The deck closes the top of a tracked vehicle's hull, covers both tracks and carries a control cabinet. Measure from the centre line and the hull's front end.

- The hull is 855 mm long. The tracks reach from 39 mm ahead of its front end, with the idlers slid fully forward to tension them, to about 910 mm behind it.
- The tracks' outer edges are 670 mm apart. At the rear sprockets the tracks' lugs pass about 9 mm below the deck.
- Two hull beams take M8 screws 157.5 mm either side, at 20, 63, 397, 440, 670 and 825 mm.
- The cabinet, about 20 kg, takes M5 screws from above, 273 mm either side, at 85, 375 and 715 mm.
- Two motor drives take M4 screws, 222 mm either side, at 474 and 636 mm.
- A battery 256 mm wide, from 200 to 510 mm, stands up through the deck and must lift out.
- Motor leads rise 38 mm either side, at 538 and 611 mm.
- Keep it light. Wet greenhouse; 60 a year.

One flat sheet does the whole job: 670 × 960 mm of 5052-H32, 4 mm thick, laser-cut and coated. It weighs 5.3 kg, where steel of the same thickness would weigh 15 kg.

The tracks set the deck's length. It runs from 45 mm ahead of the hull's front end to 915 mm behind it, which is 6 mm past the lugs at the front, with the idlers fully forward, and 5 mm past them at the rear. A 900 mm sheet, from 25 mm ahead to 875 mm behind, would save 0.4 kg, but the lugs would stand out 35 mm at the rear, and up to 14 mm at the front, where a hand or a shoe set down meets them moving.

The cabinet's screws are 115 mm outboard of the beams. Half its weight, 98 N, bends the sheet with 11 N m, or about 4 MPa over the deck's length. No ribs are needed, which also keeps the space over the sprocket free.

A single opening, 266 × 565 mm, lets the battery out with 5 mm each side and passes the motor leads behind it. The twelve beam holes are 9 mm. The drives' four M4 threads are cut straight into the sheet. The cabinet's six holes are 6.4 mm, for clinch nuts, because the deck's underside is over the tracks.

CAD program (CadQuery, mm):

```python
"""Deck. x = 0 is the centre line; y runs to the rear, and y = 0 lies 425 mm behind the hull's front end. z = 0 is the underside."""

import cadquery as cq

HULL_X = 174
HULL_SIDE_T = 4
DECK_W, DECK_T = 670, 4
DECK_FRONT, DECK_REAR = -470, 490  # just past the tracks' lugs, with the idlers fully forward
HATCH = (133, -245, 320)  # opening in the deck: half width, front, rear
BEAM_W = 25
HULL_IN = HULL_X - HULL_SIDE_T
BEAM_X = HULL_IN - BEAM_W / 2
RUNNER_DY = 115
PANEL_BOLTS = (-362, -28)
DECK_BOLTS = (-405, 400)
FOOT_SCREW_X = 273
FOOT_SCREW_YS = (-340, -50, 290)
ARM_Y = 130
CLEAR = {3: 3.4, 4: 4.5, 5: 5.5, 6: 6.6, 8: 9, 10: 11}


def pairs(xs, ys):
    return [(side * x, y) for side in (1, -1) for x in xs for y in ys]


def block(x0, x1, y0, y1, z0, z1, corner):
    return (
        cq.Workplane("XY", origin=((x0 + x1) / 2, (y0 + y1) / 2, z0))
        .rect(x1 - x0, y1 - y0)
        .extrude(z1 - z0)
        .edges("|Z")
        .fillet(corner)
    )


BEAM_YS = (*DECK_BOLTS, *PANEL_BOLTS, ARM_Y - RUNNER_DY, ARM_Y + RUNNER_DY)
FOOT_SCREWS = pairs([FOOT_SCREW_X], FOOT_SCREW_YS)

# track drives, each on two screws M4
DRIVE_X, DRIVE_LENGTH = 222, 150
DRIVE_SCREWS = pairs([DRIVE_X], [ARM_Y + side * (DRIVE_LENGTH / 2 + 6) for side in (1, -1)])

deck = block(-DECK_W / 2, DECK_W / 2, DECK_FRONT, DECK_REAR, 0, DECK_T, corner=3)
deck = deck.cut(block(-HATCH[0], HATCH[0], HATCH[1], HATCH[2], 0, DECK_T, corner=10))

result = (
    deck.faces(">Z")
    .workplane(origin=(0, 0, DECK_T))
    .pushPoints(pairs([BEAM_X], BEAM_YS))
    .hole(CLEAR[8])
    .pushPoints(FOOT_SCREWS)
    .hole(6.4)  # for clinch nuts M5
    .pushPoints(DRIVE_SCREWS)
    .hole(4)  # tapped M4
)
```
